Please design the arm that carries a front motor of an 8-inch quadcopter. Each craft has one on either side, with mirrored interfaces, so 4,000 a year.

Take the rotor axis as datum, x outward along the arm and y to the left. The motor sits on top with four M3 screws, on a 16 or 19 mm circle or a 16 mm square. Its shaft end needs a 7 mm hole, and its bell is up to 40 mm across and must be shielded in a crash.

Two plates 5 mm apart grip the root from x = -121.5 inward. M3 clamp screws pass at (-127.0, -2.6) and (-136.9, 6.5). An M3 board screw at (-153.5, 3.3) stays in place when the arm is drawn outward for replacement.

The motor lifts with 25 N. Its axis may tilt by 3° at most. Weight matters, and so do mud and wet.

Stiffness per gram decides this part. I mill it from 5 mm 7075-T6, which fills the gap between the plates, and anodise it.

A side cutter grooves both edges to an I-section with 0.8 mm flanges and a web that grows from 2.6 to 3.8 mm toward the root. At x = -99 the stress is 25 × 99 × 2.5 / 117 = 53 MPa, against a yield near 500. Bending to the clamp's edge tilts the motor by about 1.3°.

Four radial slots at 45° take all three motor patterns. The tip reaches 25.6 mm from the axis, beyond the bell's 20 mm, and has a window to save weight.

The root ends in an open 3.4 mm fork, so the arm slides off the board screw. Both faces are alike, with lead-ins on each, so the same arm turned over fits the other side.

The model, in CadQuery:

```python
"""Front arm."""

import math
import cadquery as cq

ARM = 5
CORNER = 1.5  # smallest inside radius, for a 2.5 mm cutter
LEAD_IN = 0.3  # at both ends of each clamp screw's hole
FLANGE, GROOVE_RUN_OUT = 0.8, 12.5
NECK_WEB, ROOT_WEB, GROOVE_FROM = 2.6, 3.8, -23
FRONT_GROOVES = (-121, -113)
M3_CLEAR = 3.2
ROOT_HOLE = 3.1  # a closer fit where two screws set an arm's heading
FRONT_SPAN = 286
ROW_SPAN = 220
LENGTH_OVER_TIPS = 253
FRONT_MOTOR, FRONT_HEADING = (FRONT_SPAN / 2, -ROW_SPAN / 2), -32.5
REAR_HEADING = 41
FRONT_POST = (34.5, -44)
FRONT_NUT = (31, -31)
LARGE_PATTERN = 30.5
STACK_STATION = -9.5
SHAFT_HOLE = 7.5
SLOT_FROM, SLOT_TO = 8, 11.4
PAD_LOBE_AT, PAD_LOBE, PAD_WAIST = 7.5, 4.8, 9.3
TIP_R = 3.1
TIP_AT = (LENGTH_OVER_TIPS - ROW_SPAN - 2 * TIP_R) / (math.sin(math.radians(REAR_HEADING)) - math.sin(math.radians(FRONT_HEADING)))
TIP_WINDOW = [(9, 0, 2), (16.3, -5.6, 2), (24, 0, 2), (16.3, 5.6, 2)]
ARM_FLANK = [(-99, 7.2, 240), (-20.5, 5.4, 18)]
FRONT_HEEL = [(-141, 11.7, 10), (-131, -10.6, 10)]  # where the left and the right flank stop widening
FORK_PAST, FORK_HALF, FORK_SLOT = 2.5, 5, 3.4
FRONT_ROOT_WINDOW = [(-132.5, -8, CORNER), (-132.5, 0, CORNER), (-140, 2, 3), (-143.5, 7.5, CORNER), (-149.5, 6, CORNER), (-149.5, -1.5, CORNER)]
FRONT_FORK = (LARGE_PATTERN / 2, STACK_STATION - LARGE_PATTERN / 2)


def Round(x, y, r):
    """A node whose arc is centred on it: no corner radius, then the arc's radius, negative for a hollow."""
    return x, y, 0, r


def contour(nodes):
    """The outline around an anticlockwise list of corners and rounds, made of tangent lines and arcs."""
    wraps = [n[3] if len(n) == 4 else 0 for n in nodes]
    ways = []
    for k in range(len(nodes)):
        dx, dy = nodes[k][0] - nodes[k - 1][0], nodes[k][1] - nodes[k - 1][1]
        ways.append(math.atan2(dy, dx) - math.asin((wraps[k] - wraps[k - 1]) / math.hypot(dx, dy)))
    arcs = []
    for node, wrap, way_in, way_out in zip(nodes, wraps, ways, ways[1:] + ways[:1]):
        x, y, r = node[:3]
        turn = abs(math.remainder(way_out - way_in, 2 * math.pi))
        back = r * math.tan(turn / 2) if r else 0
        start = (x + wrap * math.sin(way_in) - back * math.cos(way_in), y - wrap * math.cos(way_in) - back * math.sin(way_in))
        end = (x + wrap * math.sin(way_out) + back * math.cos(way_out), y - wrap * math.cos(way_out) + back * math.sin(way_out))
        arcs.append((start, end))
    outline = cq.Workplane("XY").moveTo(*arcs[-1][1])
    for start, end in arcs:
        outline = outline.lineTo(*start).tangentArcPoint(end, relative=False)
    return outline.close()


def on_arm(place, motor, heading):
    """A place on the frame, in an arm's own coordinates."""
    dx, dy = place[0] - motor[0], place[1] - motor[1]
    c, s = math.cos(math.radians(heading)), math.sin(math.radians(heading))
    return dx * c + dy * s, dy * c - dx * s


def groove_axes(ends):
    """For the left and the right groove, the centres of its run-outs at neck and root."""
    return [((GROOVE_FROM, side * (NECK_WEB / 2 + GROOVE_RUN_OUT)), (end, side * (ROOT_WEB / 2 + GROOVE_RUN_OUT))) for side, end in zip((1, -1), ends)]


motor = FRONT_MOTOR
heading = FRONT_HEADING
nut = FRONT_NUT
post = FRONT_POST
stack_screw = FRONT_FORK
heel = FRONT_HEEL
window = FRONT_ROOT_WINDOW
grooves = FRONT_GROOVES

fork_x, fork_y = on_arm(stack_screw, motor, heading)
end = fork_x - FORK_PAST
left = [Round(PAD_LOBE_AT, PAD_LOBE_AT, PAD_LOBE), (0, PAD_WAIST, 7), Round(-PAD_LOBE_AT, PAD_LOBE_AT, PAD_LOBE), *ARM_FLANK[::-1]]
right = [(x, -y, *radii) for x, y, *radii in reversed(left)]
root = [heel[0], (end, fork_y + FORK_HALF, 2), (end, fork_y + FORK_SLOT / 2, 0.8),
        Round(fork_x, fork_y, -FORK_SLOT / 2), (end, fork_y - FORK_SLOT / 2, 0.8), (end, fork_y - FORK_HALF, 2), heel[1]]

part = (
    contour([Round(TIP_AT, 0, TIP_R), *left, *root, *right])
    .extrude(ARM)
    .cut(contour(TIP_WINDOW).extrude(ARM))
    .cut(contour(window).extrude(ARM))
)

motor_mount = (
    cq.Workplane("XY")
    .circle(SHAFT_HOLE / 2)
    .polarArray((SLOT_FROM + SLOT_TO) / 2, 45, 360, 4)
    .slot2D(SLOT_TO - SLOT_FROM + M3_CLEAR, M3_CLEAR)
    .extrude(ARM)
)
part = part.cut(motor_mount)

for (x0, y0), (x1, y1) in groove_axes(grooves):
    groove = (
        cq.Workplane("XY", origin=((x0 + x1) / 2, (y0 + y1) / 2, FLANGE))
        .slot2D(math.hypot(x1 - x0, y1 - y0) + 2 * GROOVE_RUN_OUT, 2 * GROOVE_RUN_OUT, math.degrees(math.atan2(y1 - y0, x1 - x0)))
        .extrude(ARM - 2 * FLANGE)
    )
    part = part.cut(groove)

root_holes = (
    cq.Workplane("XY")
    .pushPoints([on_arm(nut, motor, heading), on_arm(post, motor, heading)])
    .circle(ROOT_HOLE / 2)
    .extrude(ARM)
)
result = (
    part.cut(root_holes)
    .edges("%CIRCLE")
    .filter(lambda e: abs(2 * e.radius() - ROOT_HOLE) < 0.005)
    .chamfer(LEAD_IN)
)
```
